Between a motor coil and the steel slot that it lies in, something must withstand a 600 V DC link at winding temperatures up to 155 °C. Radii count from the motor's axis. The slot runs straight through a 75 mm core; it is 2.95 mm wide at 33 mm, 4.5 mm wide at 42 mm, and ends in a round bottom at 44.3 mm. A wedge closes its mouth and reaches out to a radius of 35 mm, lying inside this part. The coil turns sideways 3 mm beyond each end of the core. Forty wires of 0.71 mm must still fit in. Twelve of the motor's 36 slots take this liner, 60,000 pieces a year.

Every tenth of a millimetre here is taken from the copper, so the liner is film, not a moulding. PPSU film, 0.25 mm thick, stands the temperature. It is cut flat on a die and folded to a U, then held by the impregnating resin.

The U follows the slot's sides and round bottom with 0.02 mm of play. Its legs end at a radius of 33 mm. The wedge reaches out to 35 mm, so the two overlap by 2 mm and leave no straight path from wire to steel.

Lengthwise it is 80 mm, 2.5 mm proud of the core at each end. That covers the sharp edge of the last sheet, where a wire would otherwise rub through, and stops 0.5 mm short of the coil's turn.

CAD program (CadQuery, mm):

```python
"""Slot liner."""

import math
import cadquery as cq

SHEET = 0.5
SHEETS = 150
SLOTS = 36
TOOTH = 2.8
SLOT_INNER = 33
SLOT_OUTER = 42
FILM, FILM_PLAY, LINER_PROUD, LINER_FROM = 0.25, 0.02, 2.5, 33
HEAD_GAP = 3
TIER_HIGH = 12.5
STACK = SHEET * SHEETS
SLOT_PITCH = 360 / SLOTS


def polar(radius, angle):
    return radius * math.cos(math.radians(angle)), radius * math.sin(math.radians(angle))


def slot_radius(centre):
    """Half the slot's width at that distance from the axis; the teeth have parallel sides."""
    return centre * math.sin(math.radians(SLOT_PITCH / 2)) - TOOTH / 2


def slot_section(inset=0.0, inner=SLOT_INNER, outer=SLOT_OUTER):
    """The first slot, along +x, with round ends."""
    side = 90 + SLOT_PITCH / 2
    near, far = slot_radius(inner) - inset, slot_radius(outer) - inset
    ax, ay = polar(near, side)
    bx, by = polar(far, side)
    return (
        cq.Workplane("XY")
        .moveTo(inner + ax, ay)
        .lineTo(outer + bx, by)
        .threePointArc((outer + far, 0), (outer + bx, -by))
        .lineTo(inner + ax, -ay)
        .threePointArc((inner - near, 0), (inner + ax, ay))
        .close()
    )


def tier_from(tier):
    return HEAD_GAP + tier * (TIER_HIGH + FILM)


def liner_proud(tier):
    """How far a liner stands out of the core. The three phases' coils turn in tiers, one beyond the other:
    this liner's coil is in tier 0, next to the core; the other phases' liners run on to their own tier."""
    return tier_from(tier) if tier else LINER_PROUD


inset = FILM_PLAY
thick = FILM
end = LINER_FROM
proud = liner_proud(0)
length = STACK + 2 * proud

# insulation along the slot's wall, on one side of end
film = (
    slot_section(inset).extrude(length)
    .cut(slot_section(inset + thick).extrude(length))
    .intersect(cq.Workplane("XY", origin=(end, 0, 0)).box(20, 20, length, centered=(False, True, False)))
    .translate((0, 0, -proud))
)

result = film
```
